- Job: join one arm of a flat metal cross, which carries a drone's camera, to a sloping vibration isolator.
- Datum: the cross's upper face is z = 0, and r is measured outward from its centre along the arm.
- The arm has 3.4 mm holes at r = 77.5 and 86, for M3 screws from below.
- The isolator's end block is 11 mm square, with an M3 thread in its middle. Its face is centred at r = 100.4, z = 12.6, and looks outward and down at 45°.
- The isolator's other end lies inward and above, so the space between it and the cross must stay free.
- Load: 75 N upward at the isolator in a hard landing, with steady vibration besides.
- 240 a year, used outdoors.

The two faces meet at 45°, so the bracket is a bent strip: a 6 mm foot on the cross, then a 4 mm pad that rises outward behind the isolator's block. Both are 12 mm wide, just more than the block. A 3.4 mm hole through the pad takes the isolator's screw.

The foot has two 4 mm holes for M3 threaded inserts. The outer one is the weakest section. There 75 N acts 14.4 mm away on 8 mm of remaining width: 75 × 14.4 / (8 × 6² / 6) = 22.5 MPa, about half of what PA12 bears.

It is laser-sintered on its side. The layers then follow the strip round the knee, where a pull would otherwise open them. The inside of the knee has a 2 mm radius.

The part in CadQuery (millimetres):

```python
"""Isolator bracket. x runs outward along the arm from the cross's centre; the cross's upper face is at z = 218 here, not 0."""

import math
import cadquery as cq

M3_CLEAR = 3.4
ISOLATOR_R = 93
ISOLATOR_Z = 238
ISOLATOR_LEAN = 45
ISOLATOR_H = 21
PAD_T, PAD_WIDTH = 4, 12
CROSS_Z = 215
CROSS_T = 3
BRACKET_FROM, BRACKET_T, BRACKET_SCREWS = 73, 6, (77.5, 86)


def polar(r, degrees):
    return r * math.cos(math.radians(degrees)), r * math.sin(math.radians(degrees))


def isolator_point(along, across=0.0):
    """Radius and height of a point so far down an isolator's axis from its middle, and so far across it, upward."""
    c, s = polar(1, ISOLATOR_LEAN)
    return ISOLATOR_R + along * c + across * s, ISOLATOR_Z - along * s + across * c


face, z = ISOLATOR_H / 2, CROSS_Z + CROSS_T
knee = isolator_point(face)[0] - (isolator_point(face)[1] - z - BRACKET_T)
heel = isolator_point(face + PAD_T)[0] - (isolator_point(face + PAD_T)[1] - z)
bracket = (
    cq.Workplane("XZ")
    .polyline([
        (BRACKET_FROM, z),
        (heel, z),
        isolator_point(face + PAD_T, PAD_WIDTH / 2),
        isolator_point(face, PAD_WIDTH / 2),
        (knee, z + BRACKET_T),
        (BRACKET_FROM, z + BRACKET_T),
    ])
    .close()
    .extrude(PAD_WIDTH / 2, both=True)
)
bracket = bracket.edges(cq.selectors.NearestToPointSelector((knee, 0, z + BRACKET_T))).fillet(2)
bracket = bracket.faces("<X").edges(">Z").fillet(1.5)

(r0, z0), (r1, z1) = isolator_point(face - 1), isolator_point(face + PAD_T + 1)
isolator_screw = (
    cq.Workplane(cq.Plane(origin=(r0, 0, z0), normal=(r1 - r0, 0, z1 - z0)))
    .circle(M3_CLEAR / 2)
    .extrude(PAD_T + 2)
)
cross_screws = (
    cq.Workplane("XY", origin=(0, 0, z))
    .pushPoints([(r, 0) for r in BRACKET_SCREWS])
    .circle(4 / 2)
    .extrude(BRACKET_T)
)

result = bracket.cut(isolator_screw).cut(cross_screws)
```
